One finger slides this catch 4 mm left to free a server cover from a rack ear 0.5 mm away, which has slots 3.4 high and 4.8 deep for the pins; pressing the cover shut must push the catch in by itself. Measured left from the cover's right end, up from mid-height and forward from the rear rim, the end wall's inside is at 2.2, with holes 3.3 high and 4.7 deep at heights 17.5 and -9, 12.5 forward; a 5 mm post stands at 8, a window 22 high spans 14.3 to 27.5, guide ribs 24.3 apart begin at 20, and 5 mm springs, 15 long when fitted, stand on seats at 29, heights ±16.3. A plate closes the space 9 forward, the long walls' insides are at heights ±19.3 and from 15.2 forward follow the face's 45° facets inward, the face's underside is 16.2 forward right of the window and 20.2 left of it, a lock's cam blocks the catch at 28.75, and grip and pins must each bear 100 N; yearly need 20,000.

Acetal slides well without grease, and one injection moulding joins the grip to both pins, so finger and pins move 1:1. The pins are 3 mm high and 4.4 mm deep and stand out 3 mm, so a 4 mm stroke brings them 1 mm inside the end. A 45° ramp on their backs turns the closing push into a sideways one.

The grip's foot is a low pyramid that stays under the face's left edge, so it can slide beneath it. From it rises an upright crest, 3 mm thick and 12.5 mm high. A 100 N push at its tip, 8 mm up, gives about 43 MPa at the root, against a yield near 65.

The rest is a tray with 1.6 mm walls, with a rib behind the tail where the cam bears. A 5.6 mm fork passes the post, and cross-shaped spigots 8 mm long carry the springs. Parting through the pins' axes avoids side cores.

CAD program (CadQuery, mm):

```python
"""Release slider. Grip and both latch pins in one moulding.
x runs to the right from the middle of the server cover (the body), whose right end is at x = 217; y runs up from mid-height, z forward from the rear rim."""

from math import radians, tan
import cadquery as cq

LENGTH = 434
HEIGHT = 43
EDGE_R = 0.8
DEPTH, WALL, RIB, INSIDE_R = 28, 2, 1.2, 0.5
DRAFT, RIB_DRAFT = 1, 0.5
PLAY = 0.2
BAND = 18.5  # the flat between the two facets
BASE_X = 202.5
PAD_Y = 15
BASE_Y = 19


def level(y):
    """The z of the facet at height y."""
    return DEPTH + BAND / 2 - abs(y)


PAD_Z = level(PAD_Y)
BASE_Z = level(BASE_Y)
INSIDE_Y = HEIGHT / 2 - WALL - 2 * PLAY  # half the height of the slider and of the plate behind it, which the COVER names below stand for
PIN_D, PIN_OUT, PIN_Y = 3, 3, (17.5, -9)
PIN_DEPTH = 4.4
PIN_Z = 12.5
PIN_TAPER, PIN_FRONT_TAPER = 0.8, 0.3  # lead-in at the tip, less on the side that bears a pull
WINDOW_X = 189.5
WINDOW_H = 22
CREST_X, CREST_H = (195, 198), 12.5
SLIDER_WALL = 1.6
COVER_GAP = 0.3  # more than the pins' play, so that a pull goes into the end wall
TAIL_X, TAIL_Y, HEAD_X = 188.5, 12, 203
END_X = LENGTH / 2 - WALL - PIN_Z * tan(radians(DRAFT))  # the end wall, which stops the slider
SPRING_Y, SPIGOT_D, SPIGOT_L = 16.3, 3.6, 8
COVER_Z = 9
BOSS_D = 5
FORK_X = 209


def box(x0, x1, y0, y1):
    return [(x0, y0), (x1, y0), (x1, y1), (x0, y1)]


def rounded(x0, x1, y, z, r=EDGE_R):
    """A rounded rectangle from x0 to x1 and from -y to y, at height z."""
    sketch = cq.Sketch().rect(x1 - x0, 2 * y).vertices().fillet(r)
    return sketch.moved(cq.Location(cq.Vector((x0 + x1) / 2, 0, z)))


def pin():
    """An ear pin along x, from inside the end wall to its tapered tip; x = 0 is the body's end."""
    tip_depth = PIN_DEPTH - PIN_TAPER - PIN_FRONT_TAPER
    root = WALL + 2 * PLAY
    shank = (
        cq.Workplane("YZ", origin=(-root, 0, 0))
        .slot2D(PIN_DEPTH, PIN_D, 90)
        .extrude(root + PIN_OUT - PIN_TAPER)
    )
    tip = (
        cq.Workplane("YZ", origin=(PIN_OUT - PIN_TAPER, 0, 0))
        .slot2D(PIN_DEPTH, PIN_D, 90)
        .workplane(offset=PIN_TAPER)
        .center(0, (PIN_TAPER - PIN_FRONT_TAPER) / 2)
        .slot2D(tip_depth, PIN_D - 2 * PIN_TAPER, 90)
        .loft()
    )
    return shank.union(tip)


def slider_plan(z, amount, inset=0):
    """Tail, head and fork of the slider, extruded from z with draft: it narrows on its way. With inset the room inside it."""
    tail = (
        cq.Workplane("XY", origin=(0, 0, z))
        .polyline(box(TAIL_X + inset, FORK_X, inset - TAIL_Y, TAIL_Y - inset))
        .close()
        .extrude(amount, taper=DRAFT)
    )
    head = (
        cq.Workplane("XY", origin=(0, 0, z))
        .polyline(box(HEAD_X + inset, END_X - inset, inset - INSIDE_Y, INSIDE_Y - inset))
        .close()
        .extrude(amount, taper=DRAFT)
    )
    gap = BOSS_D + 3 * PLAY + 2 * inset
    wide_gap = gap + 2 * abs(amount) * tan(radians(DRAFT))
    fork = (
        cq.Workplane("XY", origin=(FORK_X + BOSS_D, 0, z))
        .slot2D(2 * BOSS_D + gap, gap)
        .workplane(offset=amount)
        .slot2D(2 * BOSS_D + wide_gap, wide_gap)
        .loft()
    )
    return tail.union(head).cut(fork)


def lead_in():
    """What the 45 degree ramp takes from the latch pins' backs, from inside the body's end to their tips; the rack ear pushes them in by it"""
    start, back, run = END_X + WALL, PIN_Z - PIN_DEPTH / 2, PIN_OUT + 2 * PLAY
    return (
        cq.Workplane("XZ")
        .polyline([(start - PLAY, back - PLAY), (start + 2 * run, back - PLAY), (start + run, back + run)])
        .close()
        .extrude(HEIGHT / 2, both=True)
    )


def grip_pyramid(foot_z, inset):
    """The faceted foot of the grip, on a plinth that rises from foot_z and fills the window; with inset the room inside it."""
    x0, x1, y = WINDOW_X - PLAY + inset, BASE_X - PLAY - inset, WINDOW_H / 2 - PLAY - inset
    spread = (BASE_Z - inset - foot_z) * tan(radians(DRAFT))
    return (
        cq.Workplane("XY")
        .placeSketch(
            rounded(x0 - spread, x1 + spread, y + spread, foot_z, EDGE_R + spread),
            rounded(x0, x1, y, BASE_Z - inset),
            rounded(*CREST_X, CREST_H / 2, PAD_Z - WALL - PLAY - inset),
        )
        .loft(ruled=True)
    )


def slider_hollow():
    """The slider is cored out from behind, but for a rib that backs the tail where the cam bears"""
    rear, ceiling = COVER_Z + COVER_GAP, BASE_Z - WALL - PLAY - SLIDER_WALL
    room = slider_plan(rear, ceiling - rear, SLIDER_WALL).faces(">Z").edges().fillet(INSIDE_R)
    half, wide_half = RIB / 2, RIB / 2 + DEPTH * tan(radians(RIB_DRAFT))
    rib = (
        cq.Workplane("YZ", origin=(TAIL_X, 0, rear))
        .polyline([(-half, 0), (half, 0), (wide_half, DEPTH), (-wide_half, DEPTH)])
        .close()
        .extrude(FORK_X - TAIL_X)
    )
    return room.union(grip_pyramid(ceiling, SLIDER_WALL)).cut(rib)


rear, deck = COVER_Z + COVER_GAP, BASE_Z - WALL - PLAY
slider = slider_plan(PIN_Z, deck - PIN_Z).union(slider_plan(PIN_Z, rear - PIN_Z))
slider = slider.faces(">Z").edges("|X").edges(">Y or <Y").chamfer(SLIDER_WALL)  # clears the facets
slider = slider.faces(">Z").edges("|Y").edges(">X").fillet(INSIDE_R)

# The crest rises to the level of the face, with upright flanks to push and to pull by
crest_z = PAD_Z - WALL - PLAY
lean = (DEPTH - crest_z) * tan(radians(DRAFT))
crest = (
    cq.Workplane("XY")
    .placeSketch(
        rounded(*CREST_X, CREST_H / 2, crest_z),
        rounded(CREST_X[0] + lean, CREST_X[1] - lean, CREST_H / 2 - lean, DEPTH, EDGE_R - lean),
    )
    .loft()
)
slider = slider.union(grip_pyramid(deck, 0)).union(crest)
slider = slider.faces(">Z").edges().fillet(EDGE_R / 2)

# Latch pins
for y in PIN_Y:
    slider = slider.union(pin().translate((LENGTH / 2, y, PIN_Z)))
slider = slider.cut(slider_hollow()).cut(lead_in())

# Cross-shaped spigots for the springs
for angle in (0, 90):
    spigots = (
        cq.Workplane("YZ", origin=(HEAD_X + SLIDER_WALL / 2, 0, 0))
        .pushPoints([(SPRING_Y, PIN_Z), (-SPRING_Y, PIN_Z)])
        .slot2D(SPIGOT_D, RIB, angle)
        .extrude(-SPIGOT_L - SLIDER_WALL / 2)
    )
    slider = slider.union(spigots)

result = slider
```
